- Foot of a levelling screw under a 220 kg cart. It lies still on the floor while the screw turns in it, and must come up with the screw when the cart is to roll.
- Datum: the end face of the screw's tip, on its axis.
- Tip: Ø11.9, bearing on a flat Ø7 at its end. A groove, Ø9 at its root and 4.4 wide, has its middle 12 above the end. A Ø16 shoulder starts 16.5 above it.
- Load: 1,100 N, when the cart rests on two feet during levelling.
- Concrete floor with grinding dust and water.
- It may reach 60 mm out from the axis, because of doorways.
- 900 a year.

A screw that turned directly on concrete would dig in and walk, so the disc offers it a greased steel seat. I turn it from a sawn slug of S235.

At 90 mm across it keeps within the 60 mm allowed and presses the floor with 1,100 N / 6,080 mm² = 0.18 MPa. The plate is 14 mm thick, with its upper edge rounded. Under the tip 6 mm of steel remain; the 7 mm flat bears on it with 29 MPa.

A 24 mm boss guides the tip in a 12 mm bore, 16 mm deep, so its top stays 0.5 mm below the screw's shoulder. One M4 hole through the boss, 12 mm above the seat, takes a set screw that reaches into the groove. With 0.4 mm of play there the screw turns freely, yet lifts the disc.

CAD program (CadQuery, mm):

```python
"""Foot disc. Lies still on the floor while the stem turns in it. A set screw, which runs in the stem's groove, keeps it on.
z = 0 is the disc's underside; the datum, the end of the stem's tip, lies at z = 6."""

import cadquery as cq

d, t = 90, 14
boss_d, boss = 24, 22
floor, tip_d, groove_z = 6, 12, 18  # the stem's socket and its tip

tip = tip_d / 2
disc = (
    cq.Workplane("XZ")
    .moveTo(0, 0)
    .lineTo(d / 2 - 1, 0)
    .lineTo(d / 2, 1)
    .lineTo(d / 2, t - 4)
    .tangentArcPoint((d / 2 - 4, t), relative=False)
    .lineTo(boss_d / 2, t)
    .lineTo(boss_d / 2, boss - 1)
    .lineTo(boss_d / 2 - 1, boss)
    .lineTo(tip, boss)
    .lineTo(tip, floor)
    .lineTo(0, floor)
    .close()
    .revolve(360, (0, 0), (0, 1))
)

foot_screw = cq.Workplane("XZ", origin=(0, boss_d / 2, groove_z)).circle(4 / 2).extrude(boss_d / 2)
disc = disc.cut(foot_screw)

result = disc
```
